Each of a drone's four legs hangs from a two-piece clamp round the boom; this is the piece without the hook, 160 a year. Datum is the boom's axis, z up: the boom is an oval 42 mm wide, 27 mm up and 18 mm down, wrapped in rubber tape that squeezes to 0.7 mm. On top, the other piece reaches across with a 2 mm tooth, just on its own side of the middle, hanging from 31.3 down to 29.4 mm. Below, an 11 mm thick leg socket stands on the middle plane from z = −19 to −42, with two M4 screws through it at z = −29, 14 mm apart along the boom. Landing tips the clamp along the boom with 20 N m, and rotor blades pass about 50 mm above the axis.

With blades sweeping overhead, a screwed flange on top would waste height. The joint there is a hook instead, and the leg's own two screws draw the clamp shut from below.

This half wraps one side of the boom in a 1.6 mm wall over the tape. On top it runs 4 mm past the middle and turns up into a lip 2 mm thick, ending 31.2 mm above the axis. The mating tooth drops behind the lip and pulls against it as the screws tighten.

Below, a 3 mm ear lies flat against the leg socket and reaches down to 36 mm. Two 4.5 mm holes give the M4 screws some freedom.

The section is the same all along, so it is extruded in 6063-T6 and sawn into 40 mm lengths. That length spreads the 20 N m along the boom. Drilling and black anodising finish it.

The model, in build123d:

```python
"""Collar half. Here y points up, and z runs along the boom's axis from the middle of the collar's length."""

import math
from build123d import *

PLAY = 0.2
TUBE = (21, 27, 18, 2, 2.2)
DRAFT = 0.04
COLLAR_W, COLLAR_WALL, EAR_T, HOOK, LEG_BOLT, EAR_END = 40, 1.6, 3, 2, (7, -29), -36
SQUEEZED_LINER = 0.7
SOCKET_T = 11
MIN = (Align.CENTER, Align.CENTER, Align.MIN)
SUB = Mode.SUBTRACT


def curve(point, parts=6, n=4):
    """The smooth curve through point(0) to point(1), in equal stretches."""
    h = 1 / (parts * n)

    def way(v):
        a, b = max(v - 1e-3, 0), min(v + 1e-3, 1)
        return (point(b) - point(a)) * (h / (b - a))
    return [Edge.make_spline([point((a + k) * h) for k in range(n + 1)], [way(a * h), way((a + n) * h)], parameters=list(range(n + 1)), scale=False) for a in range(0, parts * n, n)]


def closed(*runs):
    """An outline through curves and corner points, with straight lines between them."""
    ends = [(r[0] @ 0, r[-1] @ 1) if isinstance(r, list) else (Vector(r), Vector(r)) for r in runs]
    edges = []
    for run, (_, a), (b, _) in zip(runs, ends, ends[1:] + ends[:1]):
        edges += (run if isinstance(run, list) else []) + ([Edge.make_line(a, b)] if (b - a).length > 1e-6 else [])
    return Wire(edges)


def arch(y, half, high, full, mid=0.0, way=1):
    """One half of a boom's section, from rim to rim; full is 2 for an ellipse and 6 for nearly square."""
    def point(t):
        c, s = way * math.cos(math.pi * t), abs(math.sin(math.pi * t))
        r = (abs(c) ** full + s**full) ** (-1 / full)
        return Vector((half - DRAFT * abs(high) * r * s) * r * c, y, mid + high * r * s)
    return curve(point, 4, 6)


def oval(row, side=0, below=0.0):
    """A boom's section: its upper (1) or lower (-1) half, carried on past the parting by below, or both (0)."""
    y, half, up, down, above, beneath, mid = (*row, 0)[:7]
    if not side:
        return closed(arch(y, half, up, above, mid), arch(y, half, -down, beneath, mid, -1))
    top, foot = arch(y, half, up, above, mid) if side > 0 else arch(y, half, -down, beneath, mid), half + DRAFT * below
    return closed(top, (-foot, y, mid - side * below), (foot, y, mid - side * below)) if below else closed(top)


def inside(rows, wall):
    """The rows of the room inside a wall; where they close to a tip, the tip moves in."""
    tips = {r[0]: 1 if k == 0 else -1 for k, r in enumerate(rows) if not r[1]}
    return [(r[0] + wall * tips.get(r[0], 0), *(max(v - wall, 0) for v in r[1:4]), *r[4:]) for r in rows]


def boom_face(wall=0.0):
    """The boom's straight section as a sketch; a negative wall lies outside it."""
    return Face(Plane.XZ.to_local_coords(oval(inside([(0, *TUBE)], wall)[0])))


def facing(at, way, x=None):
    return (Plane(at, x_dir=x, z_dir=way) if x else Plane(at, z_dir=way)).location


X = Vector(1, 0, 0)
COLLAR_HOLE = 4.5


def collar_face(outer):
    """Half a leg collar: the halves hook into each other on top, low under the rotor, and the leg's two screws draw them shut."""
    side, crown = SOCKET_T / 2, TUBE[1] + SQUEEZED_LINER + COLLAR_WALL
    start, lip, top = 2 * HOOK + PLAY if outer else -2 * HOOK, crown + HOOK, crown + HOOK + COLLAR_WALL
    with BuildSketch() as face:
        add(boom_face(-SQUEEZED_LINER - COLLAR_WALL))
        Polygon((0, 0), (0, EAR_END), (side + EAR_T, EAR_END), (side + EAR_T, -TUBE[2] - 5), (15, -14), align=None)
        Polygon((start, 20), (start + HOOK, 20), (start + HOOK, lip - 0.1), (start, lip - 0.1), align=None)
        if outer:
            Polygon((start, 20), (14, 20), (start + HOOK, top), (start, top), align=None)
        add(boom_face(-SQUEEZED_LINER), mode=SUB)
        Polygon((start, 50), (-40, 50), (-40, -50), (side, -50), (side, 0), (start, 0), align=None, mode=SUB)
        if outer:
            Polygon((0, crown + 0.1), (HOOK, crown + 0.1), (HOOK, lip), (start + 1, lip), (start + 1, top), (0, top), align=None)
    return face.sketch


outer = False

with BuildPart() as half:
    extrude(collar_face(outer), COLLAR_W / 2, both=True)
    with Locations(*[facing((0, LEG_BOLT[1], s * LEG_BOLT[0]), X) for s in (1, -1)]):
        Cylinder(COLLAR_HOLE / 2, 12, align=MIN, mode=SUB)

result = half.part
```
